Each pole of a 1600 A circuit breaker closes through eight parallel levers on one 5.95 mm spindle, at a pitch of 5.6 mm with 0.76 mm spacers between them; six are of the kind wanted here, 180,000 a year. Measured from the spindle's axis with the contacts closed, a lever carries a silver pad 4.76 × 8 × 2 mm that meets the fixed contact 15 mm above and 6.6 mm behind, a coil spring 5.3 mm across pushes it from the front 11 mm above, giving about 42 N at the pad, and sixteen braids of 4 mm², each 2.75 mm across, come up from below with room to bow only rearward. The carrier that holds the spindle also holds a hood behind the levers: its front is 7.4 mm behind the axis, from 5.5 mm below it to 6 mm above, and its two lugs, of 5 mm radius about a 4 mm pin 14.5 mm behind and 11 mm below the axis, stand behind the outermost levers. On opening, the spring turns the lever by 9.5° until it stops on a wall 12 mm in front of the axis, and a peak of 121 kA in the pole must not blow the pad off.

Copper carries the current, and a flat profile can be blanked, which suits 180,000 a year. Sheet of 4.76 mm fits the 5.6 − 0.76 = 4.84 mm between spacers. The eye is reamed to 6 mm and the finger silver-plated.

At a short circuit the current loop pushes the whole finger forward. The braids' seat therefore lies on average 26.7 mm below the spindle, 1.8 times the pad's 15 mm, so that the longer arm wins and presses the pad on.

The narrowest section, from the lower edge of the spring's notch through the eye to the back, is about 11.7 × 4.76 = 56 mm². With 1600 / 8 = 200 A that is 3.6 A/mm².

The heel is 23.5 mm long: eight rows of two braids, and 1.5 mm of bare land whose corner meets the wall after 9.5°. It slopes by 20°, which makes the braids bow rearward. In the notch, 6 mm wide, the spring's end rocks on a ridge 0.9 mm high.

The part in FreeCAD (millimetres):

```python
"""Contact finger. The finished part's origin is on the spindle's axis, in the middle of the thickness; y points to the rear and z up.
The constants are measured from the rear face and the bottom of the breaker's case, with the contacts closed."""

from math import asin, atan2, cos, degrees, dist, radians, sin
import FreeCAD as App
import Part
from FreeCAD import Vector


def polar(centre, radius, angle):
    return centre[0] + radius * cos(radians(angle)), centre[1] + radius * sin(radians(angle))


def heading(a, b):
    return degrees(atan2(b[1] - a[1], b[0] - a[0]))


def beside(start, angle, along, left):
    """The point so far along a direction, and so far to its left."""
    return polar(polar(start, along, angle), left, angle + 90)


def about(middle, width):
    return middle - width / 2, middle + width / 2


FINGER_T = 4.76
PIN = 6
BAR_T = 15.875
BAR_Y = (-20, -20 - BAR_T)
BRAID_ROWS = 8
BRAID_D = 2.75
CARRIER_WALL_Y = (-57, -61)
SPINDLE_AT = (-45, 153)
FINGER_EYE, FINGER_NECK = (7, 11.8), (-33, 142.5, -7)  # metal behind and in front of the spindle; the hollow under it
HEEL_Z, HEEL_SLOPE, HEEL_LAND = 122, 20, 1.5  # the heel's front corner; the rise of the braids' seat toward the rear, and the bare land before it
HEEL_W = HEEL_LAND + BRAID_ROWS * BRAID_D
PAD_Z = 168
PAD_H = 8
PAD_T = 2
FIXED_PAD_T = 2.5
TOUCH_Y = BAR_Y[1] - FIXED_PAD_T
FINGER_SEAT, SEAT_NOTCH = (-53, 164), (6, 2, 0.9)  # of the contact spring: width, depth, and the ridge that it rocks on
MAIN, ARCING = "Contact finger", "Arcing finger"
FINGER_LIFT = {MAIN: 9.5, ARCING: 13}  # degrees: 2.6 mm of overtravel at a main pad


def outline(*stations):
    """A (y, z) face bounded anticlockwise by tangents: a station is a corner (u, v), or (u, v, r) for an arc about it, hollow if r is negative."""
    stations = [(s[:2], s[2] if len(s) > 2 else 0) for s in stations]
    following = stations[1:] + stations[:1]
    normals = [heading(a, b) + degrees(asin((ra - rb) / dist(a, b))) - 90 for (a, ra), (b, rb) in zip(stations, following)]
    edges = []
    for k, ((a, ra), (b, rb)) in enumerate(zip(stations, following)):
        if ra:
            wrap = (normals[k] - normals[k - 1]) % 360 - 360 * (ra < 0)
            points = [Vector(0, *polar(a, ra, normals[k - 1] + wrap * part)) for part in (0, 0.5, 1)]
            edges.append(Part.Arc(*points).toShape())
        start, end = polar(a, ra, normals[k]), polar(b, rb, normals[k])
        edges.append(Part.LineSegment(Vector(0, *start), Vector(0, *end)).toShape())
    return Part.Face(Part.Wire(edges))


def profile(face, xs, origin=(0, 0)):
    """Extrudes a (y, z) face between two values of x."""
    return face.translated(Vector(min(xs), -origin[0], -origin[1])).extrude(Vector(abs(xs[1] - xs[0]), 0, 0))


def grid(xs, zs):
    return [(x, z) for x in xs for z in zs]


def on_heel(kind, along=0, above=0):
    """A point of a finger's heel, from the front corner, which lands on the carrier's wall at the end of the finger's lift."""
    lift = radians(FINGER_LIFT[kind])
    front = SPINDLE_AT[0] + (CARRIER_WALL_Y[0] - SPINDLE_AT[0] + (SPINDLE_AT[1] - HEEL_Z) * sin(lift)) / cos(lift)
    return beside((front, HEEL_Z), HEEL_SLOPE, along, above)


def finger(kind, *nose):
    """Copper finger with a notch for its spring. The heel's arm is 1.8 times the pad's, so that a short-circuit current presses the pad on:
    at 121 kA a pole's loop gives 5.3 N m and its springs 5.1, against the 8.6 with which the pads repel."""
    (width, depth, ridge), (behind, ahead) = SEAT_NOTCH, FINGER_EYE
    seat, floor, (low, high) = TOUCH_Y - PAD_T, FINGER_SEAT[0], about(FINGER_SEAT[1], width)
    shape = outline(on_heel(kind), on_heel(kind, HEEL_W), on_heel(kind, HEEL_W, FINGER_T), FINGER_NECK, (*SPINDLE_AT, behind), *grid([seat], about(PAD_Z, PAD_H + 2)), *nose,
                    (floor - depth / 2, high + depth / 2), (floor + ridge, high), FINGER_SEAT, (floor + ridge, low), (floor - depth, low - 1), (*SPINDLE_AT, ahead))
    blade = profile(shape, about(0, FINGER_T), SPINDLE_AT)
    hole = Part.makeCylinder(PIN / 2, FINGER_T, Vector(-FINGER_T / 2, 0, 0), Vector(1, 0, 0))
    return blade.cut(hole)


result = finger(MAIN, (SPINDLE_AT[0], PAD_Z + PAD_H / 2, 3))
Part.show(result)
```
